The lower half of a desk robot's arm. It only waves, carries nothing, and is what pupils grab. 60 a year, the same on both sides.

- Datum: centre of its upper end, y up along the arm.
- Upper arm: a block 21 deep and 8.4 thick ends 0.6 above the datum. The elbow is fixed.
- Connection: a flat peg, 11 x 4.8, reaches 12 down from the datum, its wide faces toward and away from the body.
- The desk is 38 below the datum when the arm hangs. The arm swings fore and aft about an axis 10.3 above the datum, and must never touch the desk.
- The arm leans out 9°; nothing may stand more than 9.3 outside the datum.
- Load: 30 N pressed inward at the tip.
- A small servo lifts it, so low mass helps.

Length is set by the lean and the 9.3 mm allowed outside the datum. At 28.5 mm the blended lower edge stands 4 cos 9° + 26.8 sin 9° + 1 = 9.1 mm out, so the arm could grow by only about 1 mm. The lower corners clear the desk by about 8 mm at the lowest point of the swing. The block is 23 deep and 10 thick, slightly larger than the upper arm, with all edges chamfered and blended for the hand.

The socket is 11.4 x 5.2 and 12 deep, which leaves 0.2 mm round the peg for glue and 2.4 mm of wall on each wide side. A 30 N push at the tip makes about 860 N mm at the elbow. The glue on the peg's two wide faces carries it as 860 / 4.8 = 180 N over 132 mm², or 1.4 MPa.

It is filament-printed in PLA on its outer face with 20% fill, since only the skin and the socket's surroundings do any work. The socket's roof is bridged from side to side. The block is symmetrical, so one print serves left and right.

CAD program (CadQuery, mm):

```python
"""Forearm. y = 0 at the elbow."""

import cadquery as cq

FORE_D, FORE_L, FORE_T = 23, 28.5, 10
ARM_CHAMFER, ARM_BLEND = 0.7, 1
ELBOW_W = 11
ELBOW_T = 4.8
ELBOW_DOWN = 12
GLUE_GAP = 0.2


def arm_block(deep, long, thick):
    """A block with all its edges chamfered and blended, centred on the origin."""
    blank = (
        cq.Workplane("XY")
        .box(deep - 2 * ARM_BLEND, long - 2 * ARM_BLEND, thick - 2 * ARM_BLEND)
        .edges()
        .chamfer(ARM_CHAMFER)
        .shell(ARM_BLEND)
    )
    # the outer skin alone, made solid
    skin = max(blank.val().Shells(), key=lambda s: s.Area())
    return cq.Workplane(obj=cq.Solid.makeSolid(skin))


outside = arm_block(FORE_D, FORE_L, FORE_T)
elbow_slot = (
    cq.Workplane("XY")
    .box(ELBOW_W + 2 * GLUE_GAP, ELBOW_DOWN, ELBOW_T + 2 * GLUE_GAP)
    .translate((0, -ELBOW_DOWN / 2, 0))
)

result = outside.translate((0, -FORE_L / 2, 0)).cut(elbow_slot)
```
